- Carries one drone motor on a round arm tube. A second motor sits opposite, on the tube's other side, so two mounts face each other; make them one part.
- Datum: where rotor axis and tube axis cross. Z points to the motor, X outward.
- Tube: 60 mm outside, 3 mm wall, ends at X 80, with a 6.1 mm hole along Z at the datum.
- Motor face at Z 52: M6 screws at X ±32, Y ±18; a 50 mm pilot, 3 mm deep; a 32 mm shaft nut and shaft end reaching 10 mm below the face. Its 12 mm drain holes at Y ±35 stay open.
- Three 6.5 mm leads run at Z 38 from X −90 to X −62, then rise.
- Another part starts at X −90.
- Load: 850 N along Z, 69 N m about Z.
- Rain. 480 a year.

Two identical halves pinch the tube, each bored to 60 mm and stopping 0.5 mm short of the middle so that they grip. Each half has two ears with clearance holes and two with M6 threads, so a half turned over matches its partner. The seat is 166 mm long and takes the motor's torque; a 6 mm dowel into the tube fixes the position.

It is milled from 7075, whose threads hold well in a shallow body. The M6 threads are 13 mm deep and stay clear of the tube.

The 50 mm pilot bore goes 12 mm down, which clears the shaft end by 2 mm. The body is 56 mm wide, so the motor's drains stay open beside it. Its inner tail drops to Z 33 to let the leads pass over. A pocket near the outer end saves mass, and a 12 mm cross hole drains it.

The part in FreeCAD (millimetres):

```python
"""Motor mount. One half: two of them pinch the tip tube back to back, each with two screws through its +Y ears."""

import FreeCAD as App
import Part
from FreeCAD import Vector

CLAMP_GAP = 1
TIP_TUBE = (60, 3)
MOUNT_H, MOUNT_IN, MOUNT_OUT, MOUNT_TAIL, MOUNT_TAIL_H = 52, -46, 80, -86, 33
MOUNT_W, MOUNT_SKIRT_W, MOUNT_SKIRT_H, MOUNT_EAR_W, MOUNT_EAR_H, MOUNT_EAR_L = 56, 68, 22, 94, 14, 22
MOUNT_SCREW, MOUNT_POCKET, MOUNT_POCKET_Z, MOUNT_WINDOW, NUT_ROOM, DOWEL_D = (22, 40), (58, 32, 42), 34, (39.5, 12), 12, 6
PILOT_D = 50
BASE_SCREW = (32, 18)
DOWEL_GRIP = 0.03
LEAD_IN = 0.5
PITCH = {3: 0.5, 4: 0.7, 5: 0.8, 6: 1, 8: 1.25, 10: 1.5}
CLEAR = {3: 3.4, 4: 4.5, 5: 5.5, 6: 6.6, 8: 8.4, 10: 10.5}
X, Y, Z = Vector(1, 0, 0), Vector(0, 1, 0), Vector(0, 0, 1)
SIDES = (1, -1)
CORNERS = ((1, 1), (-1, 1), (-1, -1), (1, -1))


def four(x, y, *z):
    return [(sx * x, sy * y, *z) for sx, sy in CORNERS]


def drilled(holes):
    """The room that holes take, for subtracting."""
    return [Part.makeCylinder(d / 2, depth, Vector(*at), along) for at, along, d, depth in holes]


def lead_in(at, along, d):
    """The chamfer at a hole's mouth, for subtracting."""
    return Part.makeCone(d / 2 + LEAD_IN, d / 2 - LEAD_IN, 2 * LEAD_IN, Vector(*at), along)


BASE_THREAD, BASE_DRILL = 13, 17
MOUNT_WINDOWS = [((MOUNT_POCKET[0], -MOUNT_W / 2, MOUNT_WINDOW[0]), Y, MOUNT_WINDOW[1], MOUNT_W + 5)]  # they drain the pocket

low, screws = CLAMP_GAP / 2, four(*MOUNT_SCREW)

ears = Part.makeBox(MOUNT_OUT - MOUNT_TAIL, MOUNT_SKIRT_W, MOUNT_EAR_H - low, Vector(MOUNT_TAIL, -MOUNT_SKIRT_W / 2, low))
ears = ears.multiFuse([
    Part.makeBox(MOUNT_EAR_L, MOUNT_EAR_W, MOUNT_EAR_H - low, Vector(s * MOUNT_SCREW[0] - MOUNT_EAR_L / 2, -MOUNT_EAR_W / 2, low))
    for s in SIDES
]).removeSplitter()
ears = ears.makeFillet(5.5, [e for e in ears.Edges if e.BoundBox.ZLength > 1 and abs(e.CenterOfMass.x) < -MOUNT_IN])

blocks = [
    Part.makeBox(MOUNT_OUT - start, width, top - low, Vector(start, -width / 2, low))
    for start, width, top in ((MOUNT_TAIL, MOUNT_SKIRT_W, MOUNT_SKIRT_H), (MOUNT_TAIL, MOUNT_W, MOUNT_TAIL_H), (MOUNT_IN, MOUNT_W, MOUNT_H))
]
mount = ears.multiFuse(blocks).removeSplitter()

pocket_x, pocket_l, pocket_w = MOUNT_POCKET
pocket = Part.makeBox(pocket_l, pocket_w, MOUNT_H, Vector(pocket_x - pocket_l / 2, -pocket_w / 2, MOUNT_POCKET_Z))
pocket = pocket.makeFillet(6, [e for e in pocket.Edges if e.BoundBox.ZLength > 1])
mount = mount.cut(pocket)

holes = [
    ((MOUNT_OUT, 0, 0), -X, TIP_TUBE[0], MOUNT_OUT - MOUNT_TAIL),
    ((0, 0, MOUNT_H), -Z, PILOT_D, NUT_ROOM),
    ((0, 0, MOUNT_H), -Z, DOWEL_D - DOWEL_GRIP, MOUNT_H),
]
holes += [((x, y, MOUNT_EAR_H), -Z, CLEAR[6] if y > 0 else 6, MOUNT_EAR_H) for x, y in screws]
holes += [(at, -Z, d, depth) for at in four(*BASE_SCREW, MOUNT_H) for d, depth in ((6, BASE_THREAD), (6 - PITCH[6], BASE_DRILL))]
for hole in [*drilled(holes + MOUNT_WINDOWS), lead_in((0, 0, MOUNT_H), -Z, PILOT_D)]:
    mount = mount.cut(hole)

result = mount.removeSplitter()
Part.show(result)
```
